Inside a turntable's base, two cable clamps must be held 210 mm in from the inner face of the rear connector plate, one above and one below the same support. Each clamp is 146 mm wide and 64 mm high, and they share four M6 screws in a pattern 132 mm across and 22 mm along. The plate offers two M6 threads 60 mm apart, 18 mm below the clamps' mid-plane. Support and clamps, already screwed to the plate, go in together through a window 140 mm high in a wall 19 to 25 mm thick, whose nearer side lies 75 mm from the support's centreline and whose mid-height is that of the clamps. The plate closes the window from outside. Leads may push or pull the clamps with 100 N in any direction. 200 are made a year.

A flat shelf with one folded foot does the job. It is 4 mm S235, laser cut, 234 mm long, with a 30 mm foot that turns down to the two threads.

Thickness counts twice. Two clamps and the shelf stack to 64 + 4 + 64 = 132 mm, which passes the 140 mm window with 4 mm above and below. And 100 N across the shelf, 210 mm out, bends it with 21 N m. Across the foot's two holes 77 mm of width remain: 21,000 / (77 × 4² / 6) = 102 MPa, well under the steel's 235.

The clamps need a 150 mm wide end, whose edge would just touch the side of the window. So for its first 120 mm from the plate the shelf is only 90 mm wide. The set goes in shifted a little sideways. Once the wide end is past the wall, it moves back into line, with 30 mm free beside the narrow part.

CAD program (build123d, mm):

```python
"""Clamp shelf. It reaches from the connector plate into the base, with a clamp on each face.

It is drawn upside down: the foot, which turns down in place, points to +z here.
The plate's inner face is y = 0, and -y leads into the base.
"""

from build123d import *

CLEARANCE = {3: 3.4, 4: 4.5, 5: 5.5, 6: 6.6, 8: 9, 12: 13.5, 14: 15.5, 16: 17.5}
SHELF_L = 234
SHELF_CLAMP_Y = 210
SHELF_WAIST = (45, 120)
SHELF_FOOT = 30
SHELF_SCREW = (30, 20)
HOLDER_T = 4
HOLDER_BEND = 4
HOLDER_HALF = 75
CLAMP_Z = 109
CLAMP_SCREW_X = 66
CLAMP_SCREW_Z = 11
UP = (Align.CENTER, Align.CENTER, Align.MIN)
CLAMP_HOLES = [(x, CLAMP_Z + z) for x in (-CLAMP_SCREW_X, CLAMP_SCREW_X) for z in (-CLAMP_SCREW_Z, CLAMP_SCREW_Z)]
SHELF_CLAMP_HOLES = [(x, z - CLAMP_Z - SHELF_CLAMP_Y) for x, z in CLAMP_HOLES]


def shelf_plan(end):
    """The shelf from its clamps back to y = end."""
    waist_x, waist_y = SHELF_WAIST
    right = [(waist_x, end), (waist_x, -waist_y), (HOLDER_HALF, SHELF_L - 2 * SHELF_CLAMP_Y), (HOLDER_HALF, -SHELF_L)]
    with BuildSketch() as plan:
        Polygon(*[(-x, y) for x, y in right], *right[::-1], align=None)
        fillet([v for v in vertices() if v.Y < -1], 5)
        with Locations(SHELF_CLAMP_HOLES):
            Circle(CLEARANCE[6] / 2, mode=Mode.SUBTRACT)
    return plan.sketch


t, r = HOLDER_T, HOLDER_BEND
with BuildPart() as shelf:
    with BuildSketch(Plane.YZ):
        Polygon((-SHELF_L, 0), (0, 0), (0, SHELF_FOOT), (-t, SHELF_FOOT), (-t, t), (-SHELF_L, t), align=None)
        for corner, radius in (((-t, t, 0), r), ((0, 0, 0), r + t)):
            fillet(vertices().sort_by_distance(corner)[0], radius)
    extrude(amount=HOLDER_HALF, both=True)
    extrude(shelf_plan(0), amount=SHELF_FOOT, mode=Mode.INTERSECT)
    with Locations([Plane.XZ.location * Pos(side * SHELF_SCREW[0], SHELF_SCREW[1]) for side in (-1, 1)]):
        Cylinder(CLEARANCE[6] / 2, t, align=UP, mode=Mode.SUBTRACT)

result = shelf.part
```
